An air-sprung table has a floating steel top, and four of these pieces limit how far it can rise or shift; each hangs on an M5 stud that points 30 mm down from the top's underside and has a flange 6.5 mm across and 1 mm high at its root. At floating height a rubber buffer, fixed to the base and concentric with the stud, lies 3 to 9.5 mm below that underside; it is 25 mm across with a 15 mm bore, and the top must be stopped after 3 mm of rise or 2.5 mm sideways, with up to 532 N upward at each stop when the springs are overfilled. For transport the same piece must clamp the buffer against the top, using the same washer, 10 mm across and 1 mm thick, and the same 6.2 mm high lock nut; 800 are needed a year, for indoor rooms at 5 to 40 °C.

One piece has to stop the top in two directions and also lock it, so I make a plain post with a collar at one end. It is turned from 6061-T6 bar, which suits 800 a year without a tool.

The shank is 10 mm across, which leaves 2.5 mm all round in the 15 mm bore. Its 12.5 mm length is the 6.5 mm buffer plus 3 mm above and below. The 25 mm collar matches the buffer's width. At 2.5 mm thick, it bends at the shank's edge with about 6 x 532 x 4.75 / (π x 10 x 2.5²) = 77 MPa, well below the alloy's yield.

The 5.2 mm bore slides over the stud. A recess 7 mm across and 2 mm deep clears the stud's flange, so the shank's end sits flat on the top.

Turned over, the collar presses the buffer up against the top. Buffer, post, washer and nut then take 6.5 + 15 + 1 + 6.2 = 28.7 mm of the 30 mm stud.

The part in CadQuery (millimetres):

```python
"""Stop post, shank up as it hangs in use; z = 0 is the collar's upper face, POST_L below the top's underside."""

import cadquery as cq

EDGE = 0.5  # chamfer on the collar's upper rim
TRAVEL, SWAY = 3, 2.5  # free movement up or down, and sideways
BUFFER_BORE = 15
BUFFER_H = 6.5
COLLAR_D = 25
COLLAR_H = 2.5
POST_BORE = 5.2
POST_RECESS, POST_RECESS_H = 7, 2  # room for the weld stud's flange
POST_D, POST_L = BUFFER_BORE - 2 * SWAY, BUFFER_H + 2 * TRAVEL

result = (
    cq.Workplane("XY")
    .circle(COLLAR_D / 2)
    .extrude(-COLLAR_H)
    .faces(">Z")
    .edges()
    .chamfer(EDGE)
    .faces(">Z")
    .workplane()
    .circle(POST_D / 2)
    .extrude(POST_L)
    .faces(">Z")
    .workplane()
    .cboreHole(POST_BORE, POST_RECESS, POST_RECESS_H)
)
```
